A portable roughness tester has an adjustable rear leg for work that steps down behind it. This part is the leg's moving half. It runs on an upright plate on the case. Depths are from the case's rear wall, heights from the plate's lower end.

- Plate: 41 mm tall; 43 mm wide at depth 0 to 3 mm, 35 mm at 3 to 6, 38 mm at 6 to 8.5. Nothing stands proud of its rear face.
- Travel: 15 mm down from level with the plate, stopped at both ends by the clamp knob's shank. Captive while the knob is slack.
- Knob: M4 thread in the plate, 11 mm up and 14.5 mm left of centre, seen from behind. Shank 4 mm across and 9 mm long, at least 6 mm of it in the plate; shoulder 6.2 mm across.
- Load: 20 N upward on the lower end, held by 200 N of clamping at a friction of 0.15.
- Raised: no higher than 45 mm, no wider than 57 mm.
- Oil mist, dust, daily handling.
- 3,000 a year.

The slider must hook behind the plate's undercut edges at every height, so one constant section does the work. I extrude it in 6063-T6 aluminium, saw it, mill the slot and face the ends to 41 mm. Milling the hooks from solid would take an undercutting tool along both sides. Dark grey anodising protects it from handling and oil.

The hooks reach 1.2 mm behind each edge of the plate's head, which keeps the slider on when the knob is slack. Play of 0.3 mm leaves room for the extrusion's tolerance and the coat. The walls are 2.2 to 2.5 mm, nearly even, which suits the die.

The back is 2.5 mm thick and leaves 6.5 mm of the shank in the plate. It lies flat on the head, so clamping doesn't bend it. Friction holds 200 x 0.15 = 30 N against the 20 N asked.

The slot is 4.5 mm wide and 19.1 mm long: 15 mm of travel, the 4 mm shank and 0.1 mm of play. Fully lowered, the slider still has 26 mm of its length on the plate.

CAD program (CadQuery, mm):

```python
"""Leg slider."""

import cadquery as cq

RIM_Z = 3
LEG_W = 43
LEG_H = 41
LEG_T = 11
LEG_PLAY = 0.3
LEG_FLANGE_T, LEG_NECK_T, LEG_PLATE_T, LEG_NECK_W, LEG_HEAD_W = 3, 6, 8.5, 35, 38
LEG_TRAVEL = 15
LEG_SLOT_W = 4.5
KNOB_Y = -14.5
KNOB_Z = 14
KNOB_THREAD = 4


def mirrored(half):
    return half + [(x, -y) for x, y in half[::-1]]


def leg_slider_section():
    w, neck, head = LEG_W / 2, LEG_NECK_W / 2 + LEG_PLAY, LEG_HEAD_W / 2 + LEG_PLAY
    front, lip = LEG_FLANGE_T + LEG_PLAY, LEG_NECK_T - LEG_PLAY
    return mirrored([(LEG_PLATE_T, -head), (lip, -head), (lip, -neck), (front, -neck), (front, -w), (LEG_T, -w)])


def leg_slot():
    """Seen from behind; its ends meet the knob's shank."""
    return (
        cq.Workplane("YZ", origin=(LEG_PLATE_T, 0, 0))
        .center(KNOB_Y, KNOB_Z - RIM_Z + LEG_TRAVEL / 2)
        .slot2D(LEG_TRAVEL + KNOB_THREAD + 0.1, LEG_SLOT_W, 90)
    )


slider = cq.Workplane("XY").polyline(leg_slider_section()).close().extrude(LEG_H)
slider = slider.cut(leg_slot().extrude(LEG_T))

result = slider
```
